This lever turns the shank of a walking exoskeleton: a rod pulls it, and the shank's yoke is bolted to it. Needed: 100 a year, one design for both legs.

Datum: knee axis, leg straight; x across, y rear, z up; angles from +y toward +z.

- Turns 120°, lower end rearward, between fork faces at x = ±8.5. Shaft 12 mm; bearing inner rings, 15.8 mm across, bear on it at those faces.
- Rod: eye 15 mm across, 8 mm wide over its bearing, 90 mm long. Its 6 mm pin sits at radius 36, 120°; its upper pin slides on y = −24.
- Yoke, 26 mm wide, on the face toward the wearer, x = −8 on the left leg and 8 on the right: M5 at z = −45.5 and −58.5, 5 mm dowels at −35 and −69.
- Fixed guard strips reach in to x = ±4 at radius 26.3 to 28.3, behind the knee, from −66° to 48°.
- Stops: bent, a pad meets the rear edge at y = 13; straight, a pad and a land meet an edge 8 mm above the line from axis to pin.
- Guard screws: M3, radius 38, at 161°, 169°, 211° and 219°.
- Cable clip, on the face away from the wearer: M4 at y = −7, z = −52.
- Load: 1.55 kN at the pin, 55 N m.

At 16 mm thick the crank clears the fork by 0.5 mm a side. Only two 15.5 mm shoulders reach the full 17 mm and touch the bearings' inner rings.

The rod works in an 8.3 mm slot. With the knee fully bent the rod passes close in front of the shaft, so the slot's floor stands 10 mm from the axis. That clears the rod's eye by 0.5 mm and leaves 4 mm of metal over the shaft. Each side of the slot is 3.85 mm thick, so the pin presses with 1,550 / (2 x 3.85 x 6) = 34 MPa.

The arm is 26 mm wide, to match yoke and stop. Grooves 4.5 mm deep let the guard strips pass, and leave a 7 mm web. That web sees 55,000 / (7 x 26² / 6) = 70 MPa, which milled 7075 bears easily.

The dowels carry the torque: 55 N m / 34 mm = 1.6 kN each. A window between hub and rim saves mass. It must stay open: with the knee fully bent the guard strips reach into it, beyond the end of the grooves.

The part in build123d (millimetres):

```python
"""Crank. Drawn with the knee shut, where the floor of the rod's slot stands upright."""

import math
from build123d import *

LEFT, RIGHT = 1, -1
KNEE = (0, 120)
LEAD_IN = 0.4
PRESS = 0.03
BEARING_BORE = 12
NEEDLE_BORE = 6
SHAFT_HEAD_D = 15.5
LINK_T = 17
CRANK_R = 36
CRANK_ANGLE = 120
CRANK_T, CRANK_HUB_R, CRANK_EYE_R, CRANK_SLOT, CRANK_SLOT_Y = 16, 13, 8, 8.3, -10
CRANK_ARM_W, CRANK_ARM_L, CRANK_WINDOW = 26, 75, (12, 34, 144, 240)
CRANK_SCREWS, CRANK_DOWELS, CRANK_CLIP = [(0, -45.5), (0, -58.5)], [(0, -35), (0, -69)], (-7, -52)
GUARD_SCREW_R = 38
GUARD_SCREWS = (165, 215)
GUARD_STAGGER = 4  # degrees each way, so that the screws of the two sides pass each other in the crank
CRANK_GROOVE = (25.5, 29.5, 225, 315)
CRANK_GROOVE_D = 4.5


def polar(angle, along, aside=0):
    """The point that lies along a ray at that angle, and aside to the left of it."""
    c, s = math.cos(math.radians(angle)), math.sin(math.radians(angle))
    return along * c - aside * s, along * s + aside * c


def facing(way, x=0, y=0, z=0):
    """A place whose own z points that way."""
    way = Vector(way)
    return Plane((x, y, z), x_dir=Vector(0, 0, 1).cross(way) if abs(way.Z) < 0.9 else (1, 0, 0), z_dir=way).location


def across(side, out, y=0, z=0):
    """A place so far out to that side, whose own z points further out."""
    return facing((side, 0, 0), side * out, y, z)


def turned(*profile):
    """A body of revolution about z, from its outline as (diameter, z)."""
    with BuildPart() as body:
        with BuildSketch(Plane.XZ):
            Polygon(*[(d / 2, z) for d, z in profile], align=None)
        revolve(axis=Axis.Z)
    return body.part


def seat(d, depth, through=False, lead=LEAD_IN):
    """The room of a reamed or bored hole with its lead-in, from z = 0 down."""
    far = [(d, lead - depth), (d + 2 * lead, -depth)] if through else [(d, -depth)]
    return turned((0, 0), (d + 2 * lead, 0), (d, -lead), *far, (0, -depth))


def span(y0, y1, z0, z1, radius=0):
    """A rectangle between its edges."""
    with BuildSketch() as box:
        with Locations(((y0 + y1) / 2, (z0 + z1) / 2)):
            RectangleRounded(abs(y1 - y0), abs(z1 - z0), radius) if radius else Rectangle(abs(y1 - y0), abs(z1 - z0))
    return box.sketch


def sector(inner, outer, start, end):
    with BuildSketch() as fan:
        Circle(outer)
        if inner:
            Circle(inner, mode=Mode.SUBTRACT)
        Polygon((0, 0), *[polar(start + (end - start) * k / 4, 2 * outer) for k in range(5)], align=None, mode=Mode.INTERSECT)
    return fan.sketch


def near(sketch, *points):
    """The corners of a sketch that lie nearest these points."""
    return [min(sketch.vertices(), key=lambda v: math.dist((v.X, v.Y), p)) for p in points]


def guard_holes(side):
    return [polar(angle + side * GUARD_STAGGER, GUARD_SCREW_R) for angle in GUARD_SCREWS]


pin, rim, shut = polar(CRANK_ANGLE, CRANK_R), CRANK_R + CRANK_EYE_R, Rot(KNEE[1], 0, 0)
plane = Plane(shut * across(1, 0))
with BuildPart() as crank:
    with BuildSketch(plane) as outline:
        Circle(CRANK_HUB_R)
        add(sector(0, rim, CRANK_ANGLE, 270))
        with Locations(pin):
            Circle(CRANK_EYE_R)
        Polygon((0, 0), polar(CRANK_ANGLE, 0, -CRANK_EYE_R), polar(CRANK_ANGLE, CRANK_R, -CRANK_EYE_R), pin, align=None)
        add(span(-CRANK_ARM_W / 2, CRANK_ARM_W / 2, -CRANK_ARM_L, 0))
        fillet(near(outline, (-CRANK_ARM_W / 2, -rim), (-CRANK_ARM_W / 2, -CRANK_ARM_L), (CRANK_ARM_W / 2, -CRANK_ARM_L)), 5.5)
        fillet(near(outline, polar(CRANK_ANGLE, 10, -CRANK_EYE_R)), 5.5)
        window = sector(*CRANK_WINDOW)
        add(window.face().fillet_2d(5.5, window.vertices()), mode=Mode.SUBTRACT)
    extrude(amount=CRANK_T / 2, both=True)
    with BuildSketch(plane):  # shoulders for the inner rings
        Circle(SHAFT_HEAD_D / 2)
    extrude(amount=LINK_T / 2, both=True)
    for side in (LEFT, RIGHT):  # grooves, in which the stop guards run
        with BuildSketch(plane.offset(side * CRANK_T / 2)):
            add(sector(*CRANK_GROOVE))
        extrude(amount=-side * CRANK_GROOVE_D, mode=Mode.SUBTRACT)
    with BuildSketch(Plane.YZ):
        add(span(-2 * rim, CRANK_SLOT_Y, -2 * rim, 2 * rim))
    extrude(amount=CRANK_SLOT / 2, both=True, mode=Mode.SUBTRACT)
    with Locations(shut * across(1, LINK_T / 2)):
        add(seat(BEARING_BORE - PRESS, LINK_T + 1), mode=Mode.SUBTRACT)
        for d, holes in ((5, CRANK_SCREWS), (4, [CRANK_CLIP]), (3, [*guard_holes(LEFT), *guard_holes(RIGHT)])):
            with Locations(*holes):
                Hole(d / 2)
    with Locations(shut * across(1, CRANK_T / 2, *pin)):
        add(seat(NEEDLE_BORE - PRESS, CRANK_T + 1, lead=0.3), mode=Mode.SUBTRACT)
    with Locations(*[shut * across(1, CRANK_T / 2, y, z) for y, z in CRANK_DOWELS]):  # dowels carry the knee's torque into the yoke
        add(seat(5 - PRESS, CRANK_T, through=True, lead=0.3), mode=Mode.SUBTRACT)

result = crank.part
```
